Background: in a servo's folded gear train this wheel turns about a pin that stands in a fixed boss, while the pinion driving it lies lower than the boss's top. Heights are from that top, minus meaning below.

- Boss: 5.2 mm across.
- Driving pinion: 11 teeth, module 0.3, 20°, shift +0.4, 6.6 mm away, teeth from -3.0 to -1.4 mm.
- Below: screw heads up to -2.9 mm.
- Beside: from -1.0 mm upward, another pinion on the driving pinion's axis, 5.84 mm over its tips.
- Carried pinion: the same tooth form, above the boss; its soft teeth are turned down to 3.54 mm across between +0.2 and +1.7 mm, and the wheel drives it there.
- Torque: 0.09 N m at stall, both ways, at up to 1,940 rpm.
- 5,000 a year.

The teeth must run below the boss's top while the drive leaves above it, so the wheel is a cup turned over the boss.

At 6.6 mm centres it has 33 teeth, shifted in by 0.4. They are 1.3 mm wide, from -2.7 to -1.4 mm, which keeps them 0.2 mm above the screw heads. The load is 0.09 / 0.00495 = 18 N, about 155 MPa with a form factor of 0.3.

The cup is 5.5 mm inside, 0.15 mm clear of the boss all round, and 6.8 mm outside. That leaves 0.28 mm to the neighbouring pinion, so the wall can't be much thicker than its 0.65 mm.

The 1.5 mm roof has a broached hole of the pinion's own tooth form, 0.01 mm tight and countersunk on top. It is pressed on the soft stub, whose flanks take the torque. The blank is turned from 16MnCr5, broached, hobbed, case-hardened and ground at both ends.

The model, in CadQuery:

```python
"""Second wheel; Z = 0 is the underside of its teeth, 2.7 mm below the boss's top."""

import math
import cadquery as cq


class Gear:
    def __init__(self, module, teeth, shift, backlash, topping=0):  # backlash comes off each tooth, topping off its tip
        self.module, self.teeth, self.shift = module, teeth, shift
        self.backlash, self.topping = backlash, topping


IDLER_PINION, IDLER_WHEEL = Gear(0.3, 11, 0.4, 0.006, topping=0.04), Gear(0.3, 33, -0.4, 0.006)  # second and third stages
PRESSURE_ANGLE = 20
pitch_r = lambda gear: gear.module * gear.teeth / 2
stub_r = lambda gear: pitch_r(gear) + gear.module * gear.shift  # a pinion's teeth are turned down to this under its wheel
tip_r = lambda gear: stub_r(gear) + gear.module - gear.topping
root_r = lambda gear: stub_r(gear) - 1.25 * gear.module
SECOND_WHEEL_B = 1.3
SECOND_ROOF = 1.5
CUP_D, CUP_BORE, CUP_DEPTH = 6.8, 5.5, 2.9  # the second wheel is cupped over the pin boss
STUB_PRESS, STUB_MOUTH = 0.01, 0.06  # across a tooth and over the tips; the socket's countersink begins so far outside the tips


def polar(radius, angle):
    return radius * math.cos(angle), radius * math.sin(angle)


def half_tooth(gear, radius):
    """Half the angle that a tooth takes up at this radius."""
    involute = lambda a: math.tan(a) - a
    pressure = math.radians(PRESSURE_ANGLE)
    thickness = gear.module * (math.pi / 2 + 2 * gear.shift * math.tan(pressure)) - gear.backlash
    return thickness / (2 * pitch_r(gear)) + involute(pressure) - involute(math.acos(min(pitch_r(gear) * math.cos(pressure) / radius, 1)))


def toothed(gear):
    """Involute teeth, one of them on +X."""
    root, tip, base_r = root_r(gear), tip_r(gear), pitch_r(gear) * math.cos(math.radians(PRESSURE_ANGLE))
    flank = [(r, half_tooth(gear, r)) for r in (base_r + (tip - base_r) * part for part in (0, 0.1, 0.3, 0.65, 1))]
    step, base = 2 * math.pi / gear.teeth, flank[0][1]
    outline = cq.Workplane("XY").moveTo(*polar(root, -base))
    for k in range(gear.teeth):
        middle = k * step
        rising = [polar(r, middle - a) for r, a in flank]
        falling = [polar(r, middle + a) for r, a in reversed(flank)]
        outline = (
            outline.lineTo(*rising[0])
            .threePointArc(rising[1], rising[2])
            .threePointArc(rising[3], rising[4])
            .threePointArc(polar(tip, middle), falling[0])
            .threePointArc(falling[1], falling[2])
            .threePointArc(falling[3], falling[4])
            .lineTo(*polar(root, middle + base))
            .threePointArc(polar(root, middle + step / 2), polar(root, middle + step - base))
        )
    return outline.close()


def socket_radii(pinion):
    """The narrowest and the widest of the broached hole that takes a pinion's shortened teeth, and its countersink."""
    return root_r(pinion) + 0.4 * pinion.module, stub_r(pinion) - STUB_PRESS / 2, stub_r(pinion) + STUB_MOUTH


def stub_socket(pinion, depth):
    """That hole has the pinion's own involute flanks and round tips, smaller by the press."""
    inner, outer, _ = socket_radii(pinion)
    pressed = Gear(pinion.module, pinion.teeth, pinion.shift, pinion.backlash + STUB_PRESS, pinion.topping)
    return (
        toothed(pressed).extrude(depth)
        .intersect(cq.Workplane("XY").circle(outer).extrude(depth))
        .union(cq.Workplane("XY").circle(inner).extrude(depth))
    )


inner, _, mouth = socket_radii(IDLER_PINION)
wheel = (
    toothed(IDLER_WHEEL).extrude(SECOND_WHEEL_B)
    .union(cq.Workplane("XY").circle(CUP_D / 2).extrude(CUP_DEPTH + SECOND_ROOF))
    .cut(cq.Workplane("XY").circle(CUP_BORE / 2).extrude(CUP_DEPTH))
    .cut(stub_socket(IDLER_PINION, SECOND_ROOF).translate((0, 0, CUP_DEPTH)))
    .faces(">Z").workplane(origin=(0, 0, 0))
    .cskHole(inner, 2 * mouth, 90, depth=SECOND_ROOF)
)

result = wheel
```
